This part holds the lower end of a steering kingpin on a field robot and stops the steering; 40 of this hand are needed a year. From the steering axis, a side rail lies 150 to 200 mm outboard and an end beam 329 to 379 mm toward the vehicle's end, both with undersides 65 mm above the face where the kingpin's bush seats from below; the bush has a 120 mm shank and a 150 mm flange, must shift 2 mm any way before it is welded, and brings 31 kN along the vehicle. A 15 mm rib ties part and beam together, 3 to 18 mm inboard of the axis. The leg's lug, 24 mm wide, sweeps 117 to 152 mm from the axis and 2 to 17 mm above that face; it points inboard when straight, turns 90° toward the vehicle's middle and 45° toward its end, and must stop within 5° beyond, at 1,500 N m. The tyre turns 35 mm below.

The bush sits 65 mm below rail and beam, so the plate has to climb to both. I cut it by laser from 10 mm S355 and fold two flaps up from it, with an inside radius of 12 mm. One rises at 60° to the side rail. The other rises at only 22° to the end beam, because the 31 kN runs that way and a shallow flap carries it with less bending; the rib stands across its fold.

The hole is 124 mm, which gives the bush its 2 mm all round, and the 150 mm flange still covers it.

On the inboard side the edge is an arc of 100 mm radius, so the lug passes with 17 mm of room. At each end of the arc the plate steps out to 155 mm. These shoulders meet the lug flat, 3° past either end of the steering. There the force is 1,500 / 0.134 = 11 kN on 35 x 8 mm, or 40 MPa. Two 6.6 mm holes drain the plate.

The part in FreeCAD (millimetres):

```python
"""Pivot plate."""

import FreeCAD as App
import Part
from FreeCAD import Vector
import math

STEER_MIN, STEER_MAX, STEER_OVERRUN = -45, 90, 3
RAIL_Z = 860
HOOD_T = 10
HOOD_R = 12
SKIRT_A = 60
PLATE_Z, PLATE_R, PLATE_OUT, PLATE_END, PLATE_SLOPE = 795, 100, 147, -205, 22
PLATE_DRAINS = [(100, 90), (20, -140)]
FLAP_ROOT = (85, -30)
FLAP_TIP = (38, -55)
PIN_BUSH_D = 120
PIN_BUSH_PLAY = 2
LUG_W = 24
LUG_U = -152
CLEAR = {3: 3.4, 4: 4.5, 5: 5.5, 6: 6.6, 8: 9, 10: 11, 12: 13.5, 16: 17.5}  # ISO 273 medium


def polar(r, angle):
    return Vector(r * math.cos(math.radians(angle)), r * math.sin(math.radians(angle)), 0)


def holes(points, d, depth):
    """Holes that start on the XY plane and run along its normal."""
    return [Part.makeCylinder(d / 2, depth, Vector(x, y, 0)) for x, y in points]


def fold(a, b, angle, radius, t, flange):
    """Bends a flange off the edge a-b, to its left; up for a positive angle. flange: an outline (along, out); a third number rounds that corner."""
    start, stop, up = Vector(*a, 0), Vector(*b, 0), Vector(0, 0, 1)
    along = (stop - start).normalize()
    centre = start + up * (t + radius if angle > 0 else -radius)
    axis = along if angle > 0 else along * -1
    section = Part.Face(Part.makePolygon([start, stop, stop + up * t, start + up * t, start]))
    bend = section.revolve(centre, axis, abs(angle))

    turn = App.Rotation(axis, abs(angle))
    root, out = centre + turn.multVec(start - centre), turn.multVec(up)
    across = out.cross(along)
    points = [root + along * p[0] + across * p[1] for p in flange]
    sheet = Part.Face(Part.makePolygon(points + points[:1])).extrude(out * t)
    for p, point in zip(flange, points):
        if len(p) == 3:
            middle = point + out * (t / 2)
            corner = [e for e in sheet.Edges if e.CenterOfMass.distanceToPoint(middle) < 0.001]
            sheet = sheet.makeFillet(p[2], corner)
    return bend.fuse(sheet)


def rise(height, angle, radius):
    """The flange's length that brings its inner face to that height."""
    return (height - radius * (1 - math.cos(math.radians(angle)))) / math.sin(math.radians(angle))


def stop_shoulder(steer, side):
    """The edge that the leg's lug meets at that steering angle: its inner and outer end."""
    way, across = polar(1, 180 - steer), polar(side * LUG_W / 2, 90 - steer)
    return [way * r + across for r in (math.sqrt(PLATE_R ** 2 - LUG_W ** 2 / 4), 3 - LUG_U)]


hand = 1

near, far = stop_shoulder(STEER_MAX + STEER_OVERRUN, 1), stop_shoulder(STEER_MIN - STEER_OVERRUN, -1)
lift, side, end = RAIL_Z - PLATE_Z - HOOD_T, (150, -70), FLAP_ROOT
skirt, flap = rise(lift, SKIRT_A, HOOD_R), rise(lift, PLATE_SLOPE, HOOD_R)
run = side[0] - side[1]

edges = Part.makePolygon([
    *near,
    Vector(PLATE_OUT, side[0], 0), Vector(PLATE_OUT, side[1], 0),
    Vector(end[0], PLATE_END, 0), Vector(end[1], PLATE_END, 0),
    *far[::-1],
]).Edges
edges.append(Part.Arc(far[0], Vector(-PLATE_R, 0, 0), near[0]).toShape())
plate = Part.Face(Part.Wire(edges)).extrude(Vector(0, 0, HOOD_T))

part = plate.multiFuse([
    fold((PLATE_OUT, side[0]), (PLATE_OUT, side[1]), SKIRT_A, HOOD_R, HOOD_T,
         [(0, 0), (run, 0), (run + 14, skirt), (-190, skirt), (-160, 6), (-6, 6)]),
    fold((end[0], PLATE_END), (end[1], PLATE_END), PLATE_SLOPE, HOOD_R, HOOD_T,
         [(0, 0), (end[0] - end[1], 0), (end[0] - end[1], flap / 2, 60), (end[0] - FLAP_TIP[1], flap), (end[0] - FLAP_TIP[0], flap)]),
])
part = part.cut(holes([(0, 0)], PIN_BUSH_D + 2 * PIN_BUSH_PLAY, HOOD_T) + holes(PLATE_DRAINS, CLEAR[6], HOOD_T))
part = part.removeSplitter()
if hand < 0:
    part = part.mirror(Vector(0, 0, 0), Vector(0, 1, 0))

result = part
Part.show(result)
```
